- Keeps a sliding pre-filter in place on top of a fan unit. One stands at its left, one at its right and one behind; the front stays open.
- Datum: the guard's top face, midway between two M4 screws that are 200 mm apart. These screws also hold the guard.
- Pre-filter: 370 mm square, in a frame 15 mm wide. It lies between 25 and 40 mm above the guard, on a box of the same outline. Its edge is 17 mm inward of the screw line.
- The guard's own edge is 11 mm outward of that line.
- A person on a step pushes the pre-filter in from the front, by feel, once a month.
- Height limit: 87 mm above the guard.
- Wiped with isopropanol; 1800 a year.

The pre-filter must slide in by feel and then stay put. Each retainer is a 340 mm long channel: a foot under the screws, a wall beside the filter and a lip over it.

The wall leaves 1 mm beside the filter, and the lip 1 mm above it. The lip covers 10 mm of the 15 mm frame, so the mat stays free. The whole part is 42 mm high.

At both ends a 15 mm high tongue bends outward by 30°. With a retainer on each side, the mouth is about 11.5 mm wider than the channel, and the filter finds its way in. As both ends have the tongue, one part serves left, right and rear.

The tongues and the lip end just where a hand feels for the mouth, and square corners of 1 mm sheet can cut it. So the free corners of tongues and lip are rounded to 3 mm, and all edges are deburred before folding. Each tongue keeps its full length over the middle 9 mm of its height, so the mouth stays as wide.

It carries little more than a push by hand, so 1 mm 304 stainless is enough, laser-cut and folded. It needs no paint that the sliding frame could scrape off. The 4.5 mm holes let the guard's own screws hold it, without extra ones.

The part in build123d (millimetres):

```python
"""Retainer. Its flared ends lead the prefilter in"""

from build123d import *

THIN = 1
CLEAR = {3: 3.4, 4: 4.5, 5: 5.5, 6: 6.6}
PREFILTER, PREFILTER_H, INTAKE_H = 370, 15, 25
RETAINER_AT, RETAINER_L, RETAINER_PITCH, FLARE, FLARE_L = 202, 340, 200, 30, 11
CORNER_R = 3  # where a hand feels for the mouth; all edges are deburred before folding


def flange(corner, out, up, length, height, t, wing=0):
    """A square bend and its leg, about the middle of the outer corner line; wings close a box's corner."""
    plane = Plane(corner, x_dir=out, z_dir=Vector(out).cross(Vector(up)))
    with BuildPart() as bent:
        with BuildSketch(plane), Locations((-2 * t, 2 * t)):
            Circle(2 * t)
            Circle(t, mode=Mode.SUBTRACT)
            Rectangle(2 * t, 2 * t, align=(Align.MIN, Align.MAX), mode=Mode.INTERSECT)
        extrude(amount=length / 2, both=True)
        with BuildSketch(plane), Locations((-t, 2 * t)):
            Rectangle(t, height - 2 * t, align=Align.MIN)
        extrude(amount=length / 2 + wing, both=True)
    return bent.part


t, web, top = THIN, PREFILTER / 2 + 1 - RETAINER_AT, INTAKE_H + PREFILTER_H + 1 + THIN
with BuildPart() as retainer:
    with BuildSketch(Plane.XZ.offset(-RETAINER_L / 2)), Locations((web, INTAKE_H - 5)):
        Rectangle(t, PREFILTER_H, align=Align.MIN)
    revolve(axis=Axis((web + 2 * t, RETAINER_L / 2, 0), (0, 0, -1)), revolution_arc=FLARE)
    extrude(retainer.faces().sort_by(Axis.Y)[-1], FLARE_L)
    tip = retainer.faces().sort_by(Axis.Y)[-1].edges().group_by(Axis.Z)
    fillet(tip[0] + tip[-1], CORNER_R)
    mirror(about=Plane.XZ)
    with Locations((web + 2 * t, 0, 0)):
        Box(7 - web, RETAINER_L, t, align=(Align.MIN, Align.CENTER, Align.MIN))
    add(flange((web, 0, 0), (-1, 0, 0), (0, 0, 1), RETAINER_L, top - 2 * t, t))
    add(flange((web + t, 0, top), (0, 0, 1), (-1, 0, 0), RETAINER_L, 12, t))
    fillet(retainer.edges().filter_by(Axis.Z).group_by(Axis.X)[0], CORNER_R)  # the lip's free corners
    with GridLocations(0, RETAINER_PITCH, 1, 2):
        Hole(CLEAR[4] / 2)

result = retainer.part
```
